The lower eye of a delivery cart's front damper swings on this piece, inside the fork of an aluminium suspension arm.

- Fork: 52 mm between its inner faces, crossed by an M8 bolt that is tightened to about 16 kN. The fork must not be drawn together.
- Damper eye: bore 14 mm, about 16 mm wide, held in the middle of the fork by loose spacers of 14.2 mm bore.
- The eye must turn freely through a few degrees either way, on every bump.
- Load across the eye: up to 1,400 N, at twice the laden static load.
- Open to road spray and grit, with no regreasing.
- Needed: 300 a year.

If the bolt clamped the eye itself, the damper could not swing. A sleeve as long as the fork is wide, 52 mm, takes the bolt's preload instead, and the eye turns on its outside.

The diameter is 13.96 mm, which leaves 0.04 mm of play in the eye. The bore is 8.2 mm for the M8 bolt. Between them lie 100 mm² of steel, so 16 kN of preload presses it with 160 MPa. The damper's load bends it by 1,400 x 11 mm = 15.4 N m, or 65 MPa, even without help from the bolt.

Grit and constant small movements call for a hard surface that doesn't rust. So it is stainless 420, cut and drilled from bright bar, hardened and then ground outside. Edges are broken by only 0.3 mm, to keep the end faces wide on the softer aluminium.

The model, in FreeCAD:

```python
"""Damper sleeve."""

import FreeCAD as App
import Part
from FreeCAD import Vector

WISHBONE_GAP = 52
PIVOT_TUBE_BORE = 8.2
PIVOT_TUBE_EDGE = 0.3
DAMPER_BUSH = 14
DAMPER_SLEEVE_D = DAMPER_BUSH - 0.04  # the sleeve fills the wishbone's fork and takes the bolt's whole preload; the damper's lower eye turns on it
span = WISHBONE_GAP
d = DAMPER_SLEEVE_D

tube = Part.makeCylinder(d / 2, span, Vector(0, 0, -span))
tube = tube.makeChamfer(PIVOT_TUBE_EDGE, [e for e in tube.Edges if isinstance(e.Curve, Part.Circle)])
tube = tube.cut(Part.makeCylinder(PIVOT_TUBE_BORE / 2, span + 2, Vector(0, 0, -span - 1)))

result = tube
Part.show(result)
```
